This cross member joins the two front arms of a delivery drone and carries the front landing legs.

- Datum: the beam's middle, x across the aircraft.
- Two frame plates lie above and below it, 20 mm apart, and are joined to it along its length.
- The front arms' tubes pass its ends at 21 degrees; along the beam's rear edge they leave 331 mm between them.
- M3 bolts pass vertically through plates and beam, each in a 6 mm sleeve that stands on the lower wall: at x = ±16 (battery dock), ±48 (nose tray), ±100 and ±132 (leg sockets), and one near each end that ties the plates together.
- Worst load: a skid that catches puts 75 N fore and aft on each leg, 264 mm below the beam's axis.
- Outdoor use; 100 a year.

A caught skid twists this beam, so I want a closed section. Square tube of 6061-T6, 20 x 20 x 0.8 mm, fills the space between the plates and gives both a flat face for glue. Leaving out any help from braces, each leg brings 75 N x 264 mm = 19.8 N m. In the closed wall that is 19,800 / (2 x 19.2² x 0.8) = 34 MPa of shear, low enough to leave room for the bolt holes.

It is sawn square at 328 mm. That clears the slanting arm tubes by about 1.5 mm at each end, so the ends need no mitre. The end bolts sit 7 mm in, at x = ±157, close to the arms, so that the plates span little between tubes.

All ten bolt positions are drilled in one jig: 3.4 mm through the bottom wall and 6.1 mm through the top, where the sleeves pass.

The part in CadQuery (millimetres):

```python
"""Front beam."""

import cadquery as cq

TUBE = 20
TUBE_WALL = 0.8
M3_CLEAR = 3.4
SLEEVE_HOLE = 6.1
FRONT_BEAM, BEAM_EDGE, TRAY_BOLT, DOCK_BOLT = 328, 7, 48, 16
LEG_X = 116
SOCKET_PITCH = 32
SIDES = (1, -1)

LEG_BOLTS = [LEG_X + s * SOCKET_PITCH / 2 for s in SIDES]
DECK_BOLTS = [side * x for side in SIDES for x in (FRONT_BEAM / 2 - BEAM_EDGE, *LEG_BOLTS, TRAY_BOLT, DOCK_BOLT)]


def square_tube(length):
    inside = TUBE - 2 * TUBE_WALL
    return (
        cq.Workplane("XY")
        .box(length, TUBE, TUBE)
        .edges("|X")
        .fillet(TUBE_WALL)
        .cut(cq.Workplane("XY").box(length, inside, inside))
    )


def bolt_holes(stations):
    """A sleeve, or a screw's head, passes the top wall and bears on the bottom one."""
    points = cq.Workplane("XY").pushPoints([(x, 0) for x in stations])
    return [points.circle(d / 2).extrude(wall * TUBE) for d, wall in ((M3_CLEAR, -1), (SLEEVE_HOLE, 1))]


spar = square_tube(FRONT_BEAM)
for holes in bolt_holes(DECK_BOLTS):
    spar = spar.cut(holes)

result = spar
```
